A collaborative robot's two-finger hand is built on two parallel frames, 4.5 mm apart, with the finger links between them. This is the front one, which carries both servos. x is measured from the centre line, d downward from the tool face.

- **Palm:** M4 at x 0 and ±24, d 49. Its round head, Ø69, ends at d 42.
- **Servos:** axes at x ±16.5, d 154, with Ø20.5 horns passing through. Each has four M2.5, 11 mm either side of its axis, 15 and 31 mm above it. Stall torque 4.1 Nm.
- **Outer links:** M4 pivots at x ±38.5, d 143.
- **Covers:** 2.9 mm screws at x ±31, d 84 and x ±37, d 124. Their half width grows from 37.5 at d 58 to 48.5 at d 118 and about 50 at d 178, where they end in corners of 4 mm radius.
- **Leads:** three small plugs pass within x ±18 at d 76.

Indoor use; 2,000 a year.

All the interfaces lie in one plane, so this is a flat plate. Laser cutting makes outline and holes in one go, without tooling, and a later change costs nothing.

I use 2 mm of 7075-T6. A servo's four screws lie 13.6 mm from their common centre. At stall its torque alone puts 4,100 / (4 × 13.6) = 75 N on each, which is 75 / (2.5 × 2) = 15 MPa on the hole's edge.

The sides follow the covers in one arc, from 75 mm across the neck to 100 mm at the bottom, so the plate's edge lies nearly flush with the front cover. The 4.5 mm slot between the two frames stays open below the neck, where the links swing out. At the top a notch 69.6 mm wide clears the palm's head, and an ear on each side carries the outline up to d 39. The lower corners have the covers' radius of 4 mm: square ones would stand about 2 mm out of the covers, as bare metal within people's reach. As the plate's edge can be touched all along the sides too, all cut edges are deburred.

The horns pass through Ø21.5 holes with 0.5 mm all round. The leads get a window of 40 × 14 mm with rounded corners. M4 holes are Ø4.2, so the pivots stay close to their places.

CAD program (FreeCAD, mm):

```python
"""Front frame, drawn flat: x from the centre line, y up from the tool face, so y = -d.
What the comments call z is this y."""

import FreeCAD as App
import Part
from FreeCAD import Vector

CLEAR = {2: 2.4, 2.5: 2.9, 3: 3.4, 4: 4.5, 6: 6.6}
HAND_TOP, HAND_NECK, HAND_BOTTOM, NECK_R = -39, -58.5, -178, 37.5
PALM_R, PALM_UNDER = 34.5, -42
SHELL_ROWS = [  # z, half width, depth of the front, depth of the back, fullness
    (-48, 35, 36, 36.3, 2.1), (HAND_NECK, 37.3, 37.4, 37.8, 2.25), (-77, 41.5, 39.5, 38.3, 2.65), (-97, 45.5, 41, 37, 3.6), (-118, 48.5, 42, 36, 5),
    (-138, 50.5, 42, 36, 6), (-158, 51, 42, 36, 6.5), (HAND_BOTTOM - 1, 49.5, 41, 35.5, 6.5),
]
SHELL_EDGE = 4
FRAME = 2
PALM_SCREWS = [(-24, -49), (0, -49), (24, -49)]
SHELL_SCREWS = [(-31, -84), (31, -84), (-37, -124), (37, -124)]
WINDOW = (-76, 40, 14)  # z, width and height of the wires' way through the frame
DRIVE_PIVOT = (16.5, -154)
KNUCKLE = (22, 11)
OUTER_PIVOT = (DRIVE_PIVOT[0] + KNUCKLE[0], DRIVE_PIVOT[1] + KNUCKLE[1])
HORN_R = 10.25
SERVO_SCREWS = [(-11, 15), (11, 15), (-11, 31), (11, 31)]


def both(point):
    return [point, (-point[0], point[1])]


def servo_screws():
    return [(x + dx, z + dz) for x, z in both(DRIVE_PIVOT) for dx, dz in SERVO_SCREWS]


holes = [(servo_screws(), CLEAR[2.5])]

# the outline: over the top from neck to neck, then down the sides to the bottom
top = [(PALM_R + 0.3, PALM_UNDER - 0.2), (PALM_R + 0.3, HAND_TOP), (NECK_R, HAND_TOP), (NECK_R, HAND_NECK)]
top = [(-x, y) for x, y in reversed(top)] + top
side_points = [(NECK_R, HAND_NECK), SHELL_ROWS[-4][1::-1], (SHELL_ROWS[-1][1] + 0.5, HAND_BOTTOM)]
right = [Vector(x, y, 0) for x, y in side_points]
left = [Vector(-x, y, 0) for x, y in reversed(side_points)]
outline = Part.Wire(
    Part.makePolygon([Vector(x, y, 0) for x, y in top]).Edges
    + [Part.Arc(*right).toShape(), Part.makeLine(right[-1], left[0]), Part.Arc(*left).toShape()]
)
part = Part.Face(outline).extrude(Vector(0, 0, FRAME))

z, width, height = WINDOW
window = Part.makeBox(width, height, FRAME, Vector(-width / 2, z - height / 2, 0))
window = window.makeFillet(4, [e for e in window.Edges if abs(e.CenterOfMass.z - FRAME / 2) < 0.01])

cutters = [window]
for points, d in [(PALM_SCREWS + both(OUTER_PIVOT), 4.2), (SHELL_SCREWS, CLEAR[3]), (both(DRIVE_PIVOT), 2 * HORN_R + 1), *holes]:
    for x, y in points:
        cutters.append(Part.makeCylinder(d / 2, FRAME + 2, Vector(x, y, -1)))
part = part.cut(cutters)

# the lower corners, round like the covers'; all cut edges are deburred
corners = [e for e in part.Edges if abs(e.CenterOfMass.z - FRAME / 2) < 0.01 and e.CenterOfMass.y < HAND_BOTTOM + 0.01]
part = part.makeFillet(SHELL_EDGE, corners)

result = part
Part.show(result)
```
